- Turning ring round the magnets of a drone motor. It closes their magnetic circuit and holds them against centrifugal force; 50,000 a year.
- Heights are from the motor's mounting face.
- Magnets: 14 arcs with alternating poles, 5 mm wide, 0.72 g each, from 10 to 25 mm. Their outer faces lie on 33.96 mm diameter, with 0.02 mm of glue outside them. Field in a magnet about 1 T.
- End cap: a round spigot of 34.05 mm reaches from 25 to 27 mm, where a shoulder stops the ring. Below it, lugs of the same diameter reach down between the magnets to 23.5 mm.
- Below, a lead sleeve reaches up to 8.1 mm and must stay clear.
- The motor's body may be 42 mm across.
- Speed up to 22,680 rpm without load; torque 0.88 N m.
- The air gap inside the magnets is only 0.2 mm. Rain and grit outside.

Flux sets the wall. Half of each 5 mm pole turns each way into the ring, so at 1 T a 1.6 mm wall carries 2.5 / 1.6 = 1.56 T. A 1.2 mm wall would need 2.1 T and saturate. Mild steel S235 carries this flux cheaply; a black coating keeps off rust.

The bore is 34 mm, which fits magnets and glue and presses on the spigot. The outside comes to 37.2 mm, well inside the body's limit. Bore and outside are turned from drawn tube in one chucking, to keep the wall even and the air gap true.

The length of 17.5 mm runs from the cap's shoulder down to 9.5 mm. That covers the magnets by 0.5 mm and clears the lead sleeve by 1.4 mm. Both ends have 0.2 mm chamfers.

At 22,680 rpm a magnet pushes outward with about 66 N. Together with the ring's own mass that makes some 19 MPa round the ring, besides the stress of the press fit at the cap's end.

CAD program (CadQuery, mm):

```python
"""Flux ring. z = 0 is its lower end, 9.5 mm above the motor's mounting face."""

import cadquery as cq

BELL_D = 37.2
RING_BORE = 34
RING_L = 17.5
RING_EDGE = 0.2

result = (
    cq.Workplane("XY")
    .circle(BELL_D / 2)
    .circle(RING_BORE / 2)
    .extrude(RING_L)
    .edges("%CIRCLE")
    .chamfer(RING_EDGE)
)
```
